This lever locks a drone's folding arm open. It turns on a 3 mm pin, our origin, at the end of a link. The link's other pin, on the arm, is at (22, 0), with x pointing out along the arm and y away from it. The link's two bars leave 19.4 mm between them.

On the fixed body is a hook 18 mm high: a wall at x = 7.5 facing the lever, with a lip over it at y = 3.6. The link has a lug at that height too, from x = 3.9 to 5.6, on which the shut lever stops. Shut, the lever pushes on that wall and so pulls the arm in with 115 N, against springs that can give a little more. It has to stay shut under vibration, yet open with one finger by swinging 67 degrees.

A thumb pad lies on its outer side at y = 3.8, held by 2.2 mm tapping screws at x = -6.5 and -12.5. Outdoor use, 3,200 a year.

To stay shut without a separate catch, the lever goes over centre. Its nose has a 2.2 mm radius and is centred 5.5 mm from the pin, 15 degrees past the line of the two pins. That puts it in the corner of the hook, where the link's lug keeps it from swinging further.

To open, it must cross that line. The distance from nose to arm pin then drops from 16.75 to 22 - 5.5 = 16.5 mm, so the arm's pin must come in another 0.25 mm against the springs. Vibration has to overcome that hump, and a finger on the 28 mm tail does so easily.

It is moulded in glass-filled nylon, 18.6 mm high, with 0.4 mm of play to each bar of the link. On the pin, 115 N over 3 x 18.6 mm is only 2 MPa. The pin's hole is moulded small and reamed, and the pilot holes for the pad's screws are drilled. The tail has a sunk panel with a round boss. The mould opens along z, so this panel needs a slide, square to the tail's outer face.

The model, in CadQuery:

```python
"""Latch lever. The origin is on its pin; the nose lies past the line of the two pins."""

import math
import cadquery as cq

DRAFT = 1
PILOT_22 = 1.8  # pilot hole of the tapping screws
LATCH_PIN_D = 3
LEVER_H = 18.6
NOSE_REACH, NOSE_R, PAST_CENTRE = 5.5, 2.2, 15  # the lever opens over a hump of 0.25 mm, with 8 N at its tail
PAD_SCREWS = (-6.5, -12.5)
LEVER_FACE = 3.8


def polar(r, angle, at=(0, 0)):
    return at[0] + r * math.cos(math.radians(angle)), at[1] + r * math.sin(math.radians(angle))


def near(x, y):
    return cq.selectors.NearestToPointSelector((x, y, 0))


# looks into the lever
LEVER_TAIL = cq.Plane(origin=(-23, 4.9, 0), xDir=(10, -2.2, 0), normal=(-2.2, -10, 0))

arm = (
    cq.Sketch()
    .polygon([(0, LEVER_FACE), (-18, LEVER_FACE), (-28, 6), (-28.5, 3.6), (-15.5, -0.6), (0, -0.6), (0, LEVER_FACE)])
    .vertices(near(-18, LEVER_FACE)).fillet(6).reset()
    .vertices(near(-15.5, -0.6)).fillet(3).reset()
    .vertices("<X or >Y").fillet(0.8).reset()
)

# one half, from the parting line up, then its mirror image
lever = cq.Workplane("XY").circle(LEVER_FACE).extrude(LEVER_H / 2, taper=DRAFT)
lever = lever.union(
    cq.Workplane("XY")
    .center(*polar(NOSE_REACH / 2, PAST_CENTRE))
    .slot2D(NOSE_REACH + 2 * NOSE_R, 2 * NOSE_R, PAST_CENTRE)
    .extrude(LEVER_H / 2, taper=DRAFT)
)
lever = lever.union(cq.Workplane("XY").placeSketch(arm).extrude(LEVER_H / 2, taper=0.5))
lever = lever.mirror("XY", union=True)

# a sunk panel with a round boss
panel = (
    cq.Workplane(LEVER_TAIL)
    .placeSketch(cq.Sketch().rect(7.2, 12).vertices().fillet(1).reset())
    .extrude(0.5, taper=15)
)
boss = cq.Workplane(LEVER_TAIL).circle(5 / 2).extrude(0.5, taper=-15)
lever = lever.cut(panel.cut(boss))

# holes for the pin and the screws of the pad
lever = lever.cut(cq.Workplane("XY", origin=(0, 0, -LEVER_H / 2)).circle(LATCH_PIN_D / 2).extrude(LEVER_H))
lever = lever.cut(
    cq.Workplane("XZ", origin=(0, LEVER_FACE, 0))
    .pushPoints([(x, 0) for x in PAD_SCREWS])
    .circle(PILOT_22 / 2)
    .extrude(6)
)

result = lever
```
